Four wire tensioners stand on a rack beside a winding machine. Two horizontal arms carry the rack; this part is one arm.

Distances count outward from the inner face of the arm's holder on the machine's table.

- Holder: a block 48 mm long with a 40.04 mm bore right through. An M8 set screw presses on the arm from above.
- Rack clamp: a slit block 45 mm long with the same bore, pinched onto the arm with its middle at 369 mm.
- The arm may not reach inward past the holder, where the winding heads move. Outward it may reach 740 mm, so that the machine keeps to its floor space.
- Load: half of the rack's 15.5 kg, so 76 N at the clamp. Someone may also lean on the free end with 500 N; it should then give by less than 1 mm.
- It stands outside the guards, in reach of hands.
- 80 a year.

The bores ask for a 40 mm round arm, so what remains to choose is solid or hollow, the steel and the length. I take solid C45 bright bar. It comes to size, so only the ends are worked, and the set screw can't dent it in as it would a thin tube.

The arm is 482 mm long. It starts flush with the holder's inner face and ends 90 mm past the clamp.

The rack hardly loads it: 76 N x 321 mm / 6,283 mm³ = 4 N/mm² at the holder. Someone leaning on the end counts for more: 500 N x 434 mm / 6,283 mm³ = 35 N/mm², still low for C45. The arm then bends by 500 x 434³ / (3 x 210,000 x 125,700) = 0.5 mm.

Both ends are faced and get a 1.5 mm chamfer, which leads the arm into its bores and leaves no sharp edge for hands. Chrome keeps it from rusting where it is touched.

CAD program (CadQuery, mm):

```python
"""Boom."""

import cadquery as cq

BOOM_D = 40
BOOM_X = (-785, -303)

# a shaft along x, with a lead-in at both ends
result = (
    cq.Workplane("YZ")
    .circle(BOOM_D / 2)
    .extrude(BOOM_X[1] - BOOM_X[0])
    .faces("<X or >X")
    .chamfer(1.5)
)
```
